Inside a 70 mm barrel this piece joins a ball nut to a thrust tube and guides both on two PTFE bands, 9.7 × 1.5 mm. From the nut's shoulder as datum, its 38 mm body lies behind, with a grease hole 4.5 mm back, and an M35 × 1.5 nose stands 14 mm ahead. The tube's shoulder is 30.6 mm ahead, with a 45 mm land 5 long in front of it and an M42 × 1.5 nose 14 long behind. Rubber end stops, 49 to 60 mm across, stand 209 mm apart for a stroke of 152.4, and are hit with up to 4,900 N. At the front stop, a grease port in the barrel lies 40.1 mm behind the stop's face. The tube must breathe, and 3.3 N m passes through. Needed: 300 yearly.

The stops leave 209 − 152.4 = 56.6 mm, and that is the length. I turn it from 6061. The band grooves, the tube's pilot and both threads are cut in one chucking, so the tube runs true to the barrel.

The groove floors are 66.9 mm. With 1.5 mm of band on each side that makes 69.9, or 0.1 mm of play, and the 69 mm body never touches the barrel. Nut and tube are each centred on a plain pilot, because threads alone would let them sit askew. Push goes through the shoulders and pull through the threads. Both threads are glued, so the torque, which reverses with the load, can't unscrew them.

A funnel, 5 mm at its mouth, meets the grease port when the rod is out. It feeds a groove around the nut, so the nut's own hole needs no lining up. A 2.5 mm hole vents the tube, and a 6 mm hole takes a hook spanner.

The part in CadQuery (millimetres):

```python
"""Nut carrier. z = 0 is its rear face and +z points to the tube; the nut's shoulder, the brief's datum, seats at z = 21."""

import math
import cadquery as cq

STROKE = 152.4
LEAD_IN, SMALL_LEAD_IN = 0.5, 0.3
RELIEF_W = 3
CASE_D = 80
HOUSING_L = 53
BARREL_L = 227
BARREL_SEAT = 17
BARREL_X = CASE_D + HOUSING_L - BARREL_SEAT
BUFFER_GIVE = 4
GLAND_X = BARREL_X + BARREL_L
GLAND_SPIGOT = 10
NUT_D = 38
NUT_THREAD = 35
CARRIER_OUT = GLAND_X - GLAND_SPIGOT - BUFFER_GIVE
CARRIER_D, CARRIER_L = 69, round(CARRIER_OUT - STROKE - BUFFER_GIVE - BARREL_X, 1)
NUT_SEAT, TUBE_SEAT, TUBE_PILOT = 21, 21, 5  # the nut's body and a land on the tube are fitted in the carrier
TUBE_VENT_D, HOOK_D, HOOK_DEPTH = 2.5, 6, 5  # a hook spanner holds the carrier
LUBE_AT = 16.5
LUBE_D = 3
FUNNEL_D = 5
LUBE_GROOVE_D = 41
RING_BORE, RING_W, RING_AT = 66.9, 9.7, 3  # for guide band off the roll, 1.5 thick, with 0.1 of play in the barrel
TUBE_D = 45
TUBE_THREAD = 42


def radial(angle, radius, z):
    """The plane that touches a cylinder about z and looks outward."""
    x, y = math.cos(math.radians(angle)), math.sin(math.radians(angle))
    return cq.Workplane(cq.Plane(origin=(x * radius, y * radius, z), xDir=(0, 0, 1), normal=(x, y, 0)))


def turned(d, z0, z1):
    """A round piece about z of this diameter, from z0 to z1."""
    return cq.Workplane("XY", origin=(0, 0, z0)).circle(d / 2).extrude(z1 - z0)


def rims(*places):
    """A filter for the circular edges about z with these (diameter, z)."""
    return lambda e: e.geomType() == "CIRCLE" and any(
        abs(e.radius() - d / 2) < 1e-3 and (e.Center() - cq.Vector(0, 0, z)).Length < 1e-3 for d, z in places)


def groove(outer, floor, z, width):
    """A groove round the outside, from z on."""
    return cq.Workplane("XY", origin=(0, 0, z)).circle(outer / 2 + 1).circle(floor / 2).extrude(width)


RING_GROOVES = (RING_AT, CARRIER_L - RING_AT - RING_W - 0.1)
TUBE_VENT = radial(90, CARRIER_D / 2, CARRIER_L - TUBE_SEAT + RELIEF_W / 2)
FUNNEL = radial(0, CARRIER_D / 2, LUBE_AT)
HOOK = radial(180, CARRIER_D / 2, CARRIER_L / 2)

shoulder = CARRIER_L - TUBE_PILOT
tube_end = CARRIER_L - TUBE_SEAT
p = (
    cq.Workplane("XY")
    .circle(CARRIER_D / 2)
    .circle(NUT_THREAD / 2)
    .extrude(CARRIER_L)
    .cut(turned(NUT_D, 0, NUT_SEAT))
    .cut(turned(TUBE_THREAD, tube_end, CARRIER_L))
    .cut(turned(TUBE_D, shoulder, CARRIER_L))
    .cut(turned(TUBE_THREAD + 0.5, tube_end, tube_end + RELIEF_W))
    .cut(turned(LUBE_GROOVE_D, LUBE_AT - LUBE_D / 2, LUBE_AT + LUBE_D / 2))
)
p = p.faces("<Z or >Z").edges().chamfer(LEAD_IN)
p = p.edges().filter(rims((NUT_THREAD, NUT_SEAT), (TUBE_THREAD, shoulder))).chamfer(SMALL_LEAD_IN)
for z in RING_GROOVES:
    p = p.cut(groove(CARRIER_D, RING_BORE, z, RING_W + 0.1))
p = p.copyWorkplane(FUNNEL).cskHole(LUBE_D, FUNNEL_D, 90, depth=CARRIER_D / 2)
p = p.copyWorkplane(HOOK).hole(HOOK_D, HOOK_DEPTH)
p = p.copyWorkplane(TUBE_VENT).hole(TUBE_VENT_D, (CARRIER_D - NUT_THREAD) / 2)  # air passes in and out of the tube

result = p
```
